Inside each handle of a strength machine, a stiff core spreads the user's pull to a strap of webbing, 20 mm wide and 1.5 mm thick, doubled where it is sewn. The strap runs lengthwise through the core and leaves both ends at a sharp angle toward the rope below, with up to 870 N on the handle as a whole. A rubber grip, 145 mm long and 30 mm across at its thinnest, is pushed over it and should keep at least 2 mm of rubber. The handle is gripped, dropped and sweated on all day, and 400 cores are needed a year.

The strap sets the bore: 21 mm lets 20 mm webbing lie flat, even where it is doubled. A 2 mm wall makes the outside 25 mm, which leaves the grip 2.5 mm of rubber at its thinnest.

With the hand's load spread over 90 mm and the strap pulling at the ends, the middle bends with about 870 × 25 = 21,750 N·mm. Over a section modulus of 770 mm³ that is 28 MPa, so 6061-T6 aluminium is ample. It weighs 57 g where steel would weigh about 165 g, and it does not rust under sweat.

The tube is sawn to the grip's 145 mm. The webbing bends over the mouths at every lift and a sawn edge would cut it, so the inner edges are rounded to 1.5 mm on a lathe. Tumbling takes off the remaining burrs.

The part in CadQuery (millimetres):

```python
"""Grip tube. Its mouths are rounded for the strap."""

import cadquery as cq

GRIP_L = 145
CORE_D, CORE_WALL, CORE_MOUTH_R = 25, 2, 1.5


def ring(outer, bore, height, z=0):
    return (
        cq.Workplane("XY", origin=(0, 0, z))
        .circle(outer / 2)
        .circle(bore / 2)
        .extrude(height)
    )


result = (
    ring(CORE_D, CORE_D - 2 * CORE_WALL, GRIP_L, -GRIP_L / 2)
    .edges("%CIRCLE")
    .edges(cq.selectors.RadiusNthSelector(0))
    .fillet(CORE_MOUTH_R)
)
```
